A stepper swings a welding torch through this worm, which must hold the torch still when unpowered. Datum: the mesh point on the worm's axis; z toward the motor.
- Mate: a bronze wheel, 30 teeth, module 1, throated for a right-hand single-start worm of 16 mm pitch diameter. Torque on it: up to 4.4 N m. Play at the mesh: about 0.02 mm.
- Bearings: 608 (8 × 22 × 7) from z −19 to −12; 6901 (12 × 24 × 6) from z 32.5 to 38.5, inner ring 15.8 mm across outside.
- Motor face at z 41; its 5 mm shaft reaches back to z 17, with a flat from z 32. A set screw is reached from the side at z 26.
- The wheel is already in place, so the worm is screwed in past it from the motor's end, into the waiting 608.
- Grease; constant reversal. 300 a year.

Wheel and shaft are given, so the work lies in fitting everything onto one piece 57.5 mm long. The lead angle is atan(1/16) = 3.6°, low enough to hold the torch without a brake. I turn it from 42CrMo4, then harden and polish the thread, because it slides on bronze and reverses all day.

The thread is 18 mm across and 16 mm long. The motor's 5 mm bore stops at z 16, so the 13.5 mm core under the thread stays solid. Above it a 17 mm collar gives the M4 set screw its thread.

The thrust, 4.4/0.015 = 293 N, goes into the bearings' inner rings. At the 6901 the collar steps down to 14.5 mm, since 17 mm would rub on the outer ring. The tail is 0.02 mm under 8 mm, so that it slips into the 608 as the worm screws home.

The part in build123d (millimetres):

```python
"""Weave worm."""

from math import pi, radians, tan
from build123d import *

BEARINGS = {6200: (10, 30, 9), 6002: (15, 32, 9), 688: (8, 16, 5), 608: (8, 22, 7), 6901: (12, 24, 6), "MR126": (6, 12, 4)}
SLIP = 0.02
MODULE = 1
PRESSURE = 20
WORM_D = 16
WEAVE_BACKLASH = 0.02
WORM_LEAD, WORM_OD, WORM_ROOT = pi * MODULE, WORM_D + 2 * MODULE, WORM_D - 2.5 * MODULE
WORM_GROOVE = WORM_LEAD / 2 - 2.5 * MODULE * tan(radians(PRESSURE))  # width at the root, before backlash
WORM_THREAD = 8
WORM_NECK_D = 13
WORM_COLLAR = 15
WORM_COLLAR_D = 17
WORM_RUN_OUT = WORM_COLLAR - (WORM_COLLAR_D - WORM_NECK_D) / 2
PILOT_H = 2
SHAFT_L = 24
WEAVE_CASE_Z, WEAVE_PLATE_T, SHIM_T = 35, 6, 0.5
STEPPER_Z = WEAVE_CASE_Z + WEAVE_PLATE_T
WEAVE_TAIL, WEAVE_WORM_END, WEAVE_SCREW_Z = -19, STEPPER_Z - PILOT_H - SHIM_T, 26
WEAVE_HEAD, WEAVE_SHOULDER_D = WEAVE_WORM_END - BEARINGS[6901][2], 14.5
STEPPER_SHAFT = 5
WAYS = {"+X": (1, 0, 0), "-X": (-1, 0, 0), "+Y": (0, 1, 0), "-Y": (0, -1, 0), "+Z": (0, 0, 1), "-Z": (0, 0, -1)}
DOWN = (Align.CENTER, Align.CENTER, Align.MAX)


def face(way, level, points=((0, 0),), datum=Location()):
    """Places on the face that looks along `way`; each point gives the two other coordinates, in order."""
    axis = "XYZ".index(way[1])
    return [datum * Plane((*p[:axis], level, *p[axis:]), x_dir=(1, 0, 0) if axis == 2 else (0, 0, 1), z_dir=WAYS[way]).location for p in points]


def turned(*profile, mode=Mode.ADD):
    """Revolves corners (diameter, z) about Z; a third number chamfers that corner."""
    with BuildSketch(Plane.XZ) as section:
        Polygon(*[(c[0] / 2, c[1]) for c in profile], align=None)
        for corner in profile:
            if len(corner) == 3:
                chamfer(section.vertices().sort_by_distance((corner[0] / 2, corner[1], 0))[0], corner[2])
    revolve(section.sketch, Axis.Z, mode=mode)


def drilled(places, d, depth, lead=0):
    with Locations(*places):
        Cylinder(d / 2, depth, align=DOWN, mode=Mode.SUBTRACT)
        if lead:
            Cone(d / 2, d / 2 + lead, lead, align=DOWN, mode=Mode.SUBTRACT)


def worm_tail(bearing, end, d):
    """The corners from the worm's tail, over its thread, to its collar."""
    shoulder = end + BEARINGS[bearing][2]
    return [(0, end), (d, end, 0.3), (d, shoulder), (10.4, shoulder), (10.4, shoulder + 1), (WORM_NECK_D, shoulder + 1), (WORM_NECK_D, -WORM_THREAD - 1),
            (WORM_OD, -WORM_THREAD), (WORM_OD, WORM_THREAD), (WORM_NECK_D, WORM_THREAD + 1), (WORM_NECK_D, WORM_RUN_OUT), (WORM_COLLAR_D, WORM_COLLAR)]


def weave_worm_profile():
    """Its tail slips into the 608 as the worm is screwed down past the wheel."""
    d = BEARINGS[6901][0]
    return [*worm_tail(608, WEAVE_TAIL, BEARINGS[608][0] - SLIP), (WORM_COLLAR_D, WEAVE_HEAD - 1), (WEAVE_SHOULDER_D, WEAVE_HEAD - 1), (WEAVE_SHOULDER_D, WEAVE_HEAD),
            (d, WEAVE_HEAD), (d, WEAVE_WORM_END, 0.3), (0, WEAVE_WORM_END)]


profile = weave_worm_profile()
backlash = WEAVE_BACKLASH
bore = STEPPER_SHAFT
motor_z = STEPPER_Z
screw_z = WEAVE_SCREW_Z

end, reach, root = profile[-1][1], WORM_OD / 2 + 0.2, (WORM_GROOVE + backlash) / 2
mouth = root + (reach - WORM_ROOT / 2) * tan(radians(PRESSURE))
with BuildPart(mode=Mode.PRIVATE) as groove:
    with BuildLine():
        Helix(WORM_LEAD, WORM_LEAD, WORM_D / 2)
    with BuildSketch(Plane.XZ):
        Polygon((WORM_ROOT / 2, -root), (reach, -mouth), (reach, mouth), (WORM_ROOT / 2, root), align=None)
    sweep(is_frenet=True)
with BuildPart() as shaft:
    turned(*profile)
    for turn in range(-4, 4):
        add(Pos(Z=turn * WORM_LEAD) * groove.part, mode=Mode.SUBTRACT)
    drilled(face("+Z", end), bore, end - motor_z + SHAFT_L + 1, 0.3)
    drilled(face("+X", WORM_COLLAR_D / 2, [(0, screw_z)]), 4, WORM_COLLAR_D / 2)

result = shaft.part
```
